For transport, a lift's carriage must be tied down so that it can't bounce. The operator swings this part up to the carriage's cross pin, then cranks the carriage upward to pull it tight.

1. It turns on a 20 mm bush. The bush's axis is the datum, 522 mm above the floor.
2. The cross pin is 16 mm in diameter. Its centre is 303.5 mm ahead of the axis and 288 mm above it. The forks' crossbar passes over the pin, with its underside 36 mm above the pin's centre.
3. Sideways, the pin is free for 21 mm, between a clip and its end.
4. The pull along the part is about 12.5 kN.
5. It must not slip off the pin under tension.
6. Out of use it hangs straight down, clear of the floor. The base's cross tube is behind it there, with its front face 15.5 mm behind the axis.
7. It lives outdoors on a van or a site. We need 1,500 a year.

The pin is 418 mm from the pivot, so a flat hook of about that length does it, laser cut from 8 mm S355 and powder coated. A strap or chain would be one more loose thing to lose.

The hook pulls on one side of its shank, so bending governs. The pin sits 23.5 mm off the centre of a shank 31 mm wide. At 12.5 kN that makes 50 MPa of tension and 229 MPa of bending, 280 MPa in all. It would yield at about 16 kN, so it has to be tightened with moderate force.

The toe reaches 28 mm out and rises 8 mm toward its tip, so tension draws the pin in against the shank. The rounded tip passes the pin with about 2 mm to spare as the hook swings up. The eye widens to 44 mm round a 20.5 mm hole. Hanging down, the hook ends 461 mm below the pivot, 61 mm above the floor. Its shank then just touches the cross tube, so it can't be made wider to the rear. Swung up, its bevelled end stays 6 mm under the crossbar.

The model, in FreeCAD:

```python
"""Hold-down."""

import FreeCAD as App
import Part
from FreeCAD import Vector
from math import hypot, sqrt

PITCH = 60
LIP = 7
TRACK_Y = 50
FOOT_Z = 62
CARRIAGE_Z, CARRIAGE_L = 420, 426
BASE_BLOCK_Z = (50, 460)
ROLLER_Y = PITCH + (LIP + TRACK_Y) / 2
FORK_PIN_D = 16
FORK_PIN_Y = 25
FORK_PIN_DROPS = (36, 198)
CARRIAGE_PIN_Z = (CARRIAGE_L - FORK_PIN_DROPS[0], FORK_PIN_DROPS[1])  # the second hole is for forks turned down
BOLT_Y = 3 * PITCH + ROLLER_Y
HOOK_T = 8
HOOK_W = 31
HOOK_TOE = (28, 28, 8)
HOOK_NECK = 20
HOOK_PIN = (BOLT_Y + PITCH - FORK_PIN_Y, CARRIAGE_Z + CARRIAGE_PIN_Z[0] - FOOT_Z - BASE_BLOCK_Z[1])  # the fork pin, ahead of the pivot and above it


def plate(outline, t, radius, holes=()):
    """A flat plate with round corners, and holes given as (place, diameter)."""
    points = [Vector(x, y, 0) for x, y in outline]
    part = Part.Face(Part.makePolygon(points + points[:1])).extrude(Vector(0, 0, t))
    corners = [e for e in part.Edges if abs(e.tangentAt(e.FirstParameter).z) > 0.9]
    part = part.makeFillet(radius, corners)
    for at, d in holes:
        part = part.cut(Part.makeCylinder(d / 2, t, Vector(*at, 0)))
    return part


w, eye, (reach, depth, rise) = HOOK_W / 2, HOOK_NECK + 2, HOOK_TOE
tip = -round(sqrt((hypot(*HOOK_PIN) + FORK_PIN_D / 2 + 1) ** 2 - (w + reach) ** 2))
low = tip - rise - depth
outline = [(eye, eye), (eye, -eye), (w, -2 * eye), (w, low), (-w - 10, low), (-w - reach, tip - 15), (-w - reach, tip), (-w, tip - rise), (-w, -2 * eye), (-eye, -eye), (-eye, eye)]

result = plate(outline, HOOK_T, 5, [((0, 0), HOOK_NECK + 0.5)])
Part.show(result)
```
